Flat deck for a 20 kg outdoor robot, three a year. It carries the electrics and joins the running gear to the payload deck. Origin at its centre, x forward, y left, mm.

Above:
- Posts, 25 wide, M12: (±107,±111). They bring 120 N, at worst all on one end's pair.
- Battery 130x56 at (0,66); 20 mm belts at x=±42; M3 end stops (±72.5,66).
- M3 from above: board (-92±17,-49±42); drivers (±42±20.5,4±24.5); breaker (55/111,-52); fuse (75/109,-30); resistor (-89.1,58.9), (-108.9,77.2); button (-112,7/29).

Below:
- Relay, M3 screws from underneath: (16.9,-63.2), (3.1,-74.8).
- Two axle brackets bear over x=±29, |y|=89-123. M4 at (±16,±99/±113); set screws reached at (0,±106).
- Hanger, M4: (113,±8).
- Leads with 13.5 mm plugs pass at (0,0).

Links swing beyond |y|=125.

This is a hole pattern in a plate, so I laser-cut it from 4 mm 6061. The small holes are drilled and tapped in a jig.

The thickness has two jobs. It gives the M3 screws eight turns of thread, so the electrics need no nuts. It also carries the posts: 120 N, 78 mm from the brackets' edge, on only the 68 mm that rests on them, gives 120 x 78 / 181 = 52 MPa.

The outline is 242 x 248 mm. Its sides end half a millimetre outside the posts, which keeps it clear of the links. Post holes are 13.5 mm, M4 holes 4.5 mm. The relay has its own threads and gets 3.4 mm holes.

A 26 mm hole passes the leads' plugs with room for a grommet. Two 8 mm holes let a key reach the set screws. The belts go through four 26 x 4 mm slots. Under the battery, a 110 x 36 mm window saves about 40 g.

The model, in build123d:

```python
"""Lower deck."""

import math
from build123d import *

CLEAR = {2: 2.4, 2.5: 2.9, 3: 3.4, 4: 4.5, 5: 5.5, 6: 6.6, 12: 13.5}
SHEET = 4
POST_X = 107
POST_Y = 111
LOW_DECK = (242, 248)
DECK_CORNER = 10
BRACKET_SCREW_X = 16
BRACKET_SCREW_W = (99, 113)
SET_SCREW_W = 106
ACCESS_D = 8
BAR_X = 131
HANGER_T = 16
HANGER_SCREW_Y = 8
SHOULDER = (10, 20)
HANGER_X = BAR_X - SHOULDER[1] / 2 - HANGER_T
BOARD_AT = (-92, -49)
BOARD_HOLES = (34, 84)
RELAY_AT = (10, -69)
RELAY_TURN = 40
RELAY_SCREWS = 18
BREAKER_AT = (83, -67)
BREAKER_SCREWS = (28, 15)
DRIVER_AT = (42, 4)
DRIVER_SCREWS = (41, 49)
RESISTOR_AT = (-99, 68)
RESISTOR_SCREWS = (19.8, 18.3)
BATTERY = (130, 56, 68)
BATTERY_Y = 66
BELT_X = 42
SLOT, BATTERY_STOP_D, DECK_WINDOW = (26, 4), 14, (110, 36, 8)
FUSE_AT = (92, -30)
FUSE_SCREWS = 34
GROMMET_D, GROMMET_AT = 26, (0, 0)
BUTTON_AT = (-148, 18)
ANGLE_SCREWS = (36, 11)


def polar(r, angle, centre=(0, 0)):
    return (centre[0] + r * math.cos(math.radians(angle)), centre[1] + r * math.sin(math.radians(angle)))


def around(pcd, count, start=0, centre=(0, 0)):
    return [polar(pcd / 2, start + 360 * k / count, centre) for k in range(count)]


def both(x, *rest):
    return [(x, *rest), (-x, *rest)]


def four(x, y, centre=(0, 0)):
    return [(centre[0] + i * x, centre[1] + j * y) for i, j in ((1, -1), (1, 1), (-1, 1), (-1, -1))]


def oblong(length, width, r, centre=(0, 0)):
    return [(x, y, r) for x, y in four(length / 2 - r, width / 2 - r, centre)]


def wrap(circles):
    """For each circle: where a taut line round them all meets it, where it leaves, and the circle."""
    lines = []
    for (x0, y0, r0), (x1, y1, r1) in zip(circles, circles[1:] + circles[:1]):
        out = math.degrees(math.atan2(y1 - y0, x1 - x0) - math.acos((r0 - r1) / math.hypot(x1 - x0, y1 - y0)))
        lines.append((polar(r0, out, (x0, y0)), polar(r1, out, (x1, y1))))
    return [(lines[k - 1][1], lines[k][0], circle) for k, circle in enumerate(circles)]


def outline(circles, plane=Plane.XY):
    arcs = wrap(circles)
    with BuildSketch(plane) as sketch:
        with BuildLine():
            for k, (meets, leaves, (x, y, r)) in enumerate(arcs):
                Line(arcs[k - 1][1], meets)
                if r:
                    TangentArc(meets, leaves, tangent=Vector(meets) - Vector(arcs[k - 1][1]))
        make_face()
    return sketch.sketch


POSTS = four(POST_X, POST_Y)
BRACKET_SCREWS = [(x, s * w) for s in (-1, 1) for w in BRACKET_SCREW_W for x in (-BRACKET_SCREW_X, BRACKET_SCREW_X)]
HANGER_SCREWS = [(HANGER_X + HANGER_T / 2, s * HANGER_SCREW_Y) for s in (-1, 1)]
BOARD_SCREWS = four(BOARD_HOLES[0] / 2, BOARD_HOLES[1] / 2, BOARD_AT)
DRIVER_HOLES = [at for e in (-1, 1) for at in four(DRIVER_SCREWS[0] / 2, DRIVER_SCREWS[1] / 2, (e * DRIVER_AT[0], DRIVER_AT[1]))]
BREAKER_HOLES = [(BREAKER_AT[0] + x, BREAKER_AT[1] + y) for x, y in both(*BREAKER_SCREWS)]
RELAY_HOLES = around(RELAY_SCREWS, 2, RELAY_TURN, RELAY_AT)
ANGLE_HOLES = [(BUTTON_AT[0] + ANGLE_SCREWS[0], BUTTON_AT[1] + s * ANGLE_SCREWS[1]) for s in (-1, 1)]
BELT_SLOTS = four(BELT_X, BATTERY[1] / 2 + SLOT[1] / 2, (0, BATTERY_Y))
BATTERY_STOPS, FUSE_HOLES = both((BATTERY[0] + BATTERY_STOP_D + 1) / 2, BATTERY_Y), around(FUSE_SCREWS, 2, 0, FUSE_AT)
RESISTOR_HOLES = four(RESISTOR_SCREWS[0] / 2, RESISTOR_SCREWS[1] / 2, RESISTOR_AT)[::2]
LOW_WINDOW = oblong(*DECK_WINDOW, (0, BATTERY_Y))
LOW_TAPPED = BOARD_SCREWS + DRIVER_HOLES + BREAKER_HOLES + ANGLE_HOLES + BATTERY_STOPS + FUSE_HOLES + RESISTOR_HOLES
LOW_HOLES = ([(*at, CLEAR[12]) for at in POSTS] + [(*at, CLEAR[4]) for at in BRACKET_SCREWS + HANGER_SCREWS] + [(*at, CLEAR[3]) for at in RELAY_HOLES]
             + [(0, s * SET_SCREW_W, ACCESS_D) for s in (-1, 1)] + [(*GROMMET_AT, GROMMET_D)])


def circles(holes, z=0):
    with BuildSketch(Plane.XY.offset(z)) as sketch:
        for x, y, d in holes:
            with Locations((x, y)):
                Circle(d / 2)
    return sketch.sketch


with BuildPart() as deck:
    extrude(outline(oblong(*LOW_DECK, DECK_CORNER)), SHEET)
    extrude(circles(LOW_HOLES + [(*at, 3) for at in LOW_TAPPED]), SHEET, mode=Mode.SUBTRACT)
    extrude(outline(LOW_WINDOW), SHEET, mode=Mode.SUBTRACT)
    with BuildSketch():  # slots for the battery belts
        with Locations(*BELT_SLOTS):
            SlotOverall(*SLOT)
    extrude(amount=SHEET, mode=Mode.SUBTRACT)

result = deck.part
```
